This plate closes the top of a quadcopter's arm clamp and is also the battery's bed; 500 are needed a year. From the craft's centre, it rests on 5.5 mm hexagon supports, 11 mm above the plate below, at (±21.5, ±22), (±32.8, ±59.7) and (±41.6, ±39.5) mm. Four 6 mm round posts stand on it at (±22, ±43.5) and can pull up with 60 N each in a knock. Every one of these points takes an M3 screw with a 5.7 mm head. The battery, 75 × 34 mm, lies lengthwise in the middle and presses with 12 N. Its 20 mm strap rises on each side through slots that lie 22.5 to 25.5 mm from the centre line. The plate should insulate, and every gram counts.

The supports are close together, so thin sheet is enough: 1.5 mm phenolic laminate, which is light and insulates. With all 12 N at the middle of a 44 mm span, the section through the centre holes sees 132 N mm / 10.5 mm³, about 13 MPa. The pull of the posts is local and needs a test.

The outline follows the supports. Lobes reach out to the outer screws, with 3.9 mm from the outermost hole's centre to the edge, so the 2.85 mm head radius bears fully. At the waist the plate is 23 mm from the centre line, which leaves 2.5 mm of the strap slot open.

The battery passes between the screw heads at x ±21.5, which are 37.3 mm apart. Six windows take out weight where no screw sits. The plate is drilled and routed in one set-up with a 2 mm cutter, and the windows have corner radii of 1.5 mm or more to suit it.

The part in build123d (millimetres):

```python
"""Upper plate."""

import math
from build123d import *

SHEET_T = 1.5
SCREW_HOLE_D = 3.2
MOTOR_X, MOTOR_Y = 106, 79.5
ARM_SWEEP = 23.5
ROOT_X, ROOT_Y, ROOT_SPARE_X = -75, 11, -83
PILLAR_X, PILLAR_Y = 21.5, 22
POST_X, POST_Y = 22, 43.5
LOBE = [(45.5, 35.5, 5), (45.5, 52, 16), (36, 64, 5)]  # over each arm root
UPPER_WAIST = [(23, 14, 20), (26.5, 26.5, 10), (35, 33, 15)]
UPPER_FRONT = [(29, -63.5, 8), (11, -56.5, 30), (0, -51.5, 15)]
UPPER_TAIL = [(27, 63, 10), (19, 63, 4), (13.5, 70.5, 4)]
UPPER_WINDOW = [(4, 15, 1.5), (11.5, 21, 2), (11.5, 34, 2), (4, 34, 2)]
UPPER_TAIL_WINDOW = [(4, 52, 2), (10, 52, 2), (14.5, 57, 2), (11, 63.5, 2), (4, 63.5, 2)]
UPPER_BORE_D = 9
UPPER_EYE_D, UPPER_EYE_X = 4.5, 14
UPPER_TIE_Y = -47


def along(at, slope, s, n=0):
    """The point s along a line that starts at `at` and is turned by slope degrees, and n to the left of it."""
    c, k = math.cos(math.radians(slope)), math.sin(math.radians(slope))
    return at[0] + s * c - n * k, at[1] + s * k + n * c


SIGNS = (-1, 1)
CORNERS = [(sx, sy) for sy in SIGNS for sx in SIGNS]


def arm_points(*points):
    """Points of the arm, at all four corners of the frame."""
    placed = [along((MOTOR_X, MOTOR_Y), ARM_SWEEP, x, y) for x, y in points]
    return [(sx * x, sy * y) for sx, sy in CORNERS for x, y in placed]


def square(x, y):
    return [(sx * x, sy * y) for sx, sy in CORNERS]


ROOT_HOLES = [(ROOT_X, s * ROOT_Y) for s in SIGNS]
SPACERS = arm_points(*ROOT_HOLES)
PILLARS = square(PILLAR_X, PILLAR_Y)
POSTS = square(POST_X, POST_Y)


def profile(corners):
    """A face through corners (x, y, radius)."""
    with BuildSketch() as face:
        Polygon(*[(x, y) for x, y, _ in corners], align=None)
        for x, y, radius in corners:
            if radius:
                fillet(face.vertices().sort_by_distance((x, y, 0))[0], radius)
    return face.sketch


def fore(corners):
    """The same corners ahead of the cross axis."""
    return [(x, -y, r) for x, y, r in reversed(corners)]


def both_sides(half):
    return half + [(-x, y, r) for x, y, r in reversed(half) if x]


side = UPPER_WAIST + LOBE
with BuildPart() as plate:
    extrude(profile(both_sides(UPPER_FRONT[::-1] + fore(side) + side + UPPER_TAIL)), amount=SHEET_T)
    with BuildSketch():
        add(profile(UPPER_WINDOW))
        mirror(about=Plane.XZ)
        add(profile(UPPER_TAIL_WINDOW))
        mirror(about=Plane.YZ)
        Circle(UPPER_BORE_D / 2)
        with GridLocations(2 * UPPER_EYE_X, 0, 2, 1):
            Circle(UPPER_EYE_D / 2)
        with Locations(*arm_points((ROOT_SPARE_X, 0))):
            Circle(UPPER_EYE_D / 2)
    extrude(amount=SHEET_T, mode=Mode.SUBTRACT)
    with Locations(*SPACERS, *PILLARS, *POSTS, (0, UPPER_TIE_Y)):
        Hole(SCREW_HOLE_D / 2)

result = plate.part
```
